- Keeps a robot's wiring in two layers against the side of its battery, away from a moving wheel carrier.
- Datum: the underside of the bridge plate it hangs from, 2 mm outboard of the battery's side.
- Bridge: 4 mm thick, with two 4.5 mm holes 18 and 26 mm outboard, for M4 screws from above.
- Upper layer: cables up to 5 mm thick, between 11 and 41 mm below the bridge. Lower layer: between 57 and 76 mm. Both stay within 10.5 mm of the datum.
- Wheel carrier: slides up and down 36 mm outboard.
- Cables must go in sideways while the battery is out, and stay in once it is back.
- Light load, some vibration, no sharp edges. 800 a year.

Cables go in from the battery's side, so the comb is a flat plate with two notches open that way and the battery as the door. The upper notch reaches from the bridge to 44 mm down, the lower one from 56 to 77. Both are 12 mm deep with 2 mm corner radii. The 12 mm tooth between them carries the upper layer.

The plate is 32 mm wide, which stays 4 mm clear of the wheel carrier, and 82 mm high. Cut flat by laser, it needs no tool at 800 a year. Acetal insulates and is slippery, which spares vibrating cables. But left square, the notch mouths and the edges along the two faces would chafe the cables, and miss the brief's "no sharp edges". So the laser rounds the corners of the mouths by 1 mm, and a deburring blade then chamfers all edges along both faces by 0.5 mm.

It hangs by two M4 threads tapped 11 mm deep into its top edge, 18 and 26 mm out, behind the notch. That calls for thickness: 8 mm leaves 2 mm of wall on each side of a thread, and 1.5 mm at the very top, between the chamfers.

The part in CadQuery (millimetres):

```python
"""Cable comb."""

import math
import cadquery as cq

PITCH = {3: 0.5, 4: 0.7, 5: 0.8, 6: 1, 8: 1.25, 10: 1.5}
TAP_DRILL = {3: 2.5, 4: 3.3, 5: 4.2, 6: 5, 8: 6.8, 10: 8.5}
COMB_SIZE = (32, 82, 8)
COMB_TAPS = [(18, 0), (26, 0)]
COMB_THREAD = 11
EDGE, MOUTH_R = 0.5, 1  # chamfer along both faces; radius at the notch mouths, which leaves room for it
COMB_NOTCHES, NOTCH_DEPTH = ((-2, 44), (56, 77)), 12  # from, to below the bridge


def pilot_depth(size, depth):
    return depth + 3 * PITCH[size]


def blind_thread(size, depth):
    """Cutter of a blind tapped hole, from z = 0 downward, with the tap drill's run-out and point."""
    core, floor = TAP_DRILL[size] / 2, -pilot_depth(size, depth)
    point = core / math.tan(math.radians(70))
    return (
        cq.Workplane("XZ")
        .polyline([(0, 0), (size / 2, 0), (size / 2, -depth), (core, -depth), (core, floor), (0, floor - point)])
        .close()
        .revolve(360, (0, 0, 0), (0, 1, 0))
    )


# It hangs under a tower bridge, z = 0, and keeps the harness against the pack's side
width, height, thickness = COMB_SIZE
comb = cq.Workplane("XZ").center(width / 2, -height / 2).rect(width, height).extrude(thickness / 2, both=True)
for start, end in COMB_NOTCHES:
    notch = (
        cq.Workplane("XZ")
        .center(0, -(start + end) / 2)
        .rect(2 * NOTCH_DEPTH, end - start)
        .extrude(thickness, both=True)
    )
    comb = comb.cut(notch)

comb = comb.edges("|Y exc (<X or >X or >Z)").fillet(2)  # notch roots
comb = comb.edges("|Y and (<X or >X or >Z)").fillet(MOUTH_R)  # notch mouths and outer corners
comb = comb.faces("|Y").edges().chamfer(EDGE)  # spares the cables

for x, y in COMB_TAPS:
    comb = comb.cut(blind_thread(4, COMB_THREAD).translate((x, y, 0)))

result = comb
```
